Port wing panel of a hovering survey drone. Datum in mm: x outboard from the aircraft's centreline, y forward, z up; leading edge at y 100, z 340.

- Root rib at x 211: chord 330, thickness 46, 2.9° nose-up. Tip at x 1,600.
- Two bonded 19.9 tubes at y 50 and −107, z 344, ending at x 1,075.
- A 30 square boom at x 500, top at z 332, on 32-wide saddles round both tubes; lifts 288 N.
- Glued underside covers seat at z 333, y 76 to −178 (−124 beyond x 890), out to x 1,490.
- Aileron x 898 to 1,405, axis y −149 to −140, z 336; 4-wide hinges at x 947, 1,081, 1,222, 1,358.
- Servo boxes, 66 × 54, at x 1,038 and 1,264.
- Wiring from root to boom and servos.
- Air load 215 N; outdoors; light; 400 a year.

The tubes carry the bending, so the panel mainly has to hold its shape and pass air load into them. I mould it in bead foam, which suits 400 a year and needs no hand lay-up.

It is an upper shell, open below, so the mould's core can form the bays and draw out. The skin over the bays is 5 mm, and most ribs between them are 6 mm at the opening and up to 7.3 mm at the roof. A ridge at least 14 mm wide is left over each tube to bond to it. Leading and trailing edges stay solid.

The bay walls are up to 36 mm deep, and upright ones would grip the core, so each bay narrows toward its roof by 1° a side. Over the rear tube a plain wing section would thin the skin from 6.8 mm at x 590 to 2.1 mm at the tube's end, about one bead, which won't fill reliably. A shallow hump in the outer surface keeps at least 5 mm there: it starts near x 770, stands 3.3 mm high at x 1,075 and fades out by x 1,170. It ends ahead of the aileron, and the skin over the bays beside the tube is thicker by its height.

The chord is constant to x 590 and tapers to 294 mm at x 1,450. The boom lies in a trench 30.4 mm wide, which becomes a full-depth notch behind y −175, where the boom emerges through the thinning section. Ducts through the ribs take the wires. Beyond x 1,075 foam works alone, so that part needs a load test.

CAD program (CadQuery, mm):

```python
"""Wing left. Modelled to starboard and then mirrored, so x outboard is negative in the result."""

import math
import cadquery as cq

GLUE = 0.1  # bond line
WALL = 5
WING_Z, INCIDENCE, CAMBER = 340, 2.9, 0.36  # leading edge; degrees; camber over thickness
WING_ROOT = 211
WING = [(WING_ROOT, 100, -230, 46, 0), (590, 100, -230, 46, 0), (1450, 100, -194, 39, 0)]
WING_TIP = [WING[-1], (1490, 98, -192, 38, 1), (1530, 91, -190, 35, 5), (1560, 78, -189, 31, 12),
            (1580, 58, -188, 25, 18), (1593, 28, -187, 17, 23), (1600, -25, -187, 7, 26)]
LIGHT_SEAT = [(1522, 110), (1524, 68), (1600, 52)]  # groove round the seat of a tip light
SPARS, SPAR_Z, SLEEVE = (50, -107), 344, (19.9, 17, 945)  # 20 tube, ground to slide in the tubes across the fuselage
SLEEVE_X = 130
HUMP = [(-70, 363), (-90, 361.2), (-110, 359), (-130, 352.2), (-150, 343.6)]  # y, z: keeps 5 of skin over the rear tube's outer end
HUMP_DROP = [(725, 2), (775, 0), (1080, 0), (1200, 6)]  # x, and how far the hump sinks there; both ends lie inside the wing
COVER_Y, COVER_Z, COVER_END = (-178, 76), 333, 1490  # underside covers of the bays
COVER_STEP = (890, -124)  # beside the aileron the cover is narrower: from x, back to y
REAR_BAY, MAIN_BAYS, TIP_BAYS = (-172, -114), [(-100, 43), (57, 72)], [(-118, -46), (-40, 47), (53, 72)]  # y
BAY_DRAFT = 1  # degrees a side, so that the mould's core draws out
INNER_SPANS = [(217, 298), (304, 392), (405, 478), (522, 638), (644, 762), (768, 884)]  # x between the ribs
MIDDLE_SPANS, TIP_SPANS = [(890, 1005), (1011, 1059)], [(1080, 1152), (1158, 1231), (1237, 1285), (1291, 1385), (1391, 1484)]
DUCT_Y, DUCT_W, DUCT_TOP = -14, 24, 351.3  # wiring way through the ribs
ROOT_DUCT = (-60, 29)
HINGE_GAP = 1.5
END_GAP = 3
AILERON_LINE, AILERON_SWEEP, AILERON = (0, -166.5, 336), 1.1, (898, 1405)
AILERON_HINGES, AILERON_HORNS = (947, 1081, 1222, 1358), (1038, 1264)
HINGE = (4, 18, 3.6)  # width, length and thickness of a leaf
AILERON_LINK = (5.4, 13, 90, -1)
SERVO = (-30, -3.5, -6.5, 22.5, 13)  # case along the shaft, across it, thickness
SERVO_BASE = (66, 54)
SERVO_BASE_Y = 8
ROTOR = 500
BOOM_Z = 317
BOOM = (30, 1.5)
BOOM_NOTCH = -175  # where the boom comes out of the wing's top
SADDLE = (32, 12, 14)
WING_SLOTS = (24, 24, 4.5)  # over the boom mounts: pitch, length between centres, width
FAR = 2000


def slab(x=(-FAR, FAR), y=(-FAR, FAR), z=(-FAR, FAR)):
    """The room between pairs of planes."""
    (x0, x1), (y0, y1), (z0, z1) = x, y, z
    return cq.Workplane(origin=(x0, y0, z0)).box(x1 - x0, y1 - y0, z1 - z0, centered=False)


def about(middle, width):
    return middle - width / 2, middle + width / 2


def foil(chord, thick, camber=0, tail=3, steps=8):
    """Points (aft, up) of a NACA four-digit section, from the upper trailing edge round the nose to the lower."""
    points = []
    for k in range(steps, -steps - 1, -1):
        t = k / steps
        u = t * t
        half = 5 * thick * (0.2969 * abs(t) - 0.126 * u - 0.3516 * u**2 + 0.2843 * u**3 - 0.1036 * u**4)
        half += tail / 2 * u
        middle = camber * (1 - ((u - 0.4) / (0.4 if u < 0.4 else 0.6)) ** 2)
        points.append((u * chord, middle + math.copysign(half, t)))
    return points


def closed(points):
    points = [cq.Vector(*p) for p in points]
    curve = cq.Edge.makeSpline(points, parameters=[float(k) for k in range(len(points))])
    return cq.Wire.assembleEdges([curve, cq.Edge.makeLine(points[-1], points[0])])


def chord_z(y):
    return WING_Z - (WING[0][1] - y) * math.tan(math.radians(INCIDENCE))


def wing_section(x, front, back, thick, rise=0):
    chord = front - back
    points = foil(chord, thick, CAMBER * thick)
    return closed([(x, front - u, chord_z(front - u) + h + rise * u / chord) for u, h in points])


def wing_skin():
    panel = cq.Solid.makeLoft([wing_section(*row) for row in WING], True)
    tip = cq.Solid.makeLoft([wing_section(*row) for row in WING_TIP])
    return cq.Workplane(obj=panel).union(tip)


def tube_hump():
    """Raises the outer surface over the rear tube, where the plain section leaves too little skin."""
    return cq.Solid.makeLoft([closed([(x, y, z - drop) for y, z in HUMP]) for x, drop in HUMP_DROP], True)


def aileron_room():
    """The aileron's gap, the slots for its hinges and the servo pockets, set along the hinge line."""
    room = slab((AILERON[0] - END_GAP, AILERON[1] + END_GAP), (-130, HINGE_GAP), (-40, 40))
    width, length, thick = HINGE
    for x in AILERON_HINGES:
        room = room.union(slab(about(x, width + GLUE), about(0, 2 * length + 1), (-(thick + GLUE) / 2, 30)))
    width, length = SERVO_BASE
    pocket = slab(about(0, width + 0.4), about(SERVO_BASE_Y, length + 0.4), (-30, SERVO[4] / 2 + 1.3 + GLUE))
    for x in AILERON_HORNS:
        room = room.union(pocket.translate((x, AILERON_LINK[2], AILERON_LINK[3])))
    return room.rotate((0, 0, 0), (0, 0, 1), AILERON_SWEEP).translate(AILERON_LINE)


def saddle_room(y, span, grow=0.2):
    """Room for a boom mount about its sleeve, open below."""
    half, top, low = SADDLE[0] / 2 + grow, SADDLE[1] + grow, BOOM_Z + BOOM[0] / 2 - 50 * grow
    return slab(span, (y - half, y + half), (low, SPAR_Z + top)).edges("|X and >Z").fillet(SADDLE[2] + grow)


def channel(d, y, z, length):
    """A round-topped groove along x, open below."""
    r = d / 2
    return (
        cq.Workplane("YZ", origin=(0, y, z))
        .moveTo(-r, -30)
        .lineTo(-r, 0)
        .threePointArc((0, r), (r, 0))
        .lineTo(r, -30)
        .close()
        .extrude(length)
    )


def bay_core(x, y):
    """The mould's core for one bay, which narrows toward the roof."""
    (x0, x1), (y0, y1), low, high = x, y, COVER_Z - 1, 400
    lean = (high - low) * math.tan(math.radians(BAY_DRAFT))
    return (
        cq.Workplane(origin=((x0 + x1) / 2, (y0 + y1) / 2, low))
        .rect(x1 - x0, y1 - y0)
        .workplane(offset=high - low)
        .rect(x1 - x0 - 2 * lean, y1 - y0 - 2 * lean)
        .loft(ruled=True)
    )


def wing_bays(skin):
    rows = ((INNER_SPANS, [REAR_BAY, *MAIN_BAYS]), (MIDDLE_SPANS, MAIN_BAYS), (TIP_SPANS, TIP_BAYS))
    cores = [bay_core(x, y).val() for spans, across in rows for x in spans for y in across]
    return skin.translate((0, 0, -WALL)).intersect(cq.Compound.makeCompound(cores))


def cover_seat():
    """The room of the underside covers."""
    (back, front), (step_x, step_y) = COVER_Y, COVER_STEP
    return (
        cq.Workplane(origin=(0, 0, 300))
        .polyline([(0, front), (COVER_END, front), (COVER_END, step_y), (step_x, step_y), (step_x, back), (0, back)])
        .close()
        .extrude(COVER_Z - 300)
    )


def light_groove(low, high, width=3, radius=8):
    """A groove along the edge of the tip light's seat; its ends lie outside the wing."""
    start, bend, end = (cq.Vector(x, y, 0) for x, y in LIGHT_SEAT)
    u, v = (start - bend).normalized(), (end - bend).normalized()
    side = (u + v) * (width / 2 / u.cross(v).Length)
    outline = [start + side, bend + side, end + side, end - side, bend - side, start - side]
    groove = cq.Workplane(origin=(0, 0, low)).polyline([(p.x, p.y) for p in outline]).close().extrude(high - low)
    for corner, r in ((bend + side, radius - width / 2), (bend - side, radius + width / 2)):
        middle = (corner.x, corner.y, (low + high) / 2)
        groove = groove.edges(cq.selectors.NearestToPointSelector(middle)).fillet(r)
    return groove


def make_wing_right():
    boom = about(ROTOR, BOOM[0] + 0.4)
    skin = wing_skin()
    wing = (
        skin.union(tube_hump())
        .cut(cover_seat())
        .cut(slab(boom, z=(300, BOOM_Z + BOOM[0] / 2)))
        .cut(slab(boom, (-FAR, BOOM_NOTCH)))
        .cut(aileron_room())
        .cut(wing_bays(skin))
    )
    for y in SPARS:
        wing = wing.cut(channel(SLEEVE[0] + GLUE, y, SPAR_Z, SLEEVE_X + SLEEVE[2] + 1)).cut(saddle_room(y, boom))
    wing = wing.cut(slab((0, ROTOR + 30), ROOT_DUCT, (300, DUCT_TOP)))
    wing = wing.cut(slab((ROTOR, AILERON_HORNS[1]), about(DUCT_Y, DUCT_W), (300, DUCT_TOP)))
    # Slots over the boom mounts, and the seat of the tip light
    pitch, length, width = WING_SLOTS
    for y in SPARS:
        slots = (
            cq.Workplane(origin=(ROTOR, y, SPAR_Z - 1))
            .rarray(pitch, 1, 2, 1)
            .slot2D(length + width, width, 90)
            .extrude(40)
        )
        wing = wing.cut(slots)
    return wing.cut(light_groove(343.5, 380)).cut(light_groove(300, 336))


result = make_wing_right().mirror("YZ")
```
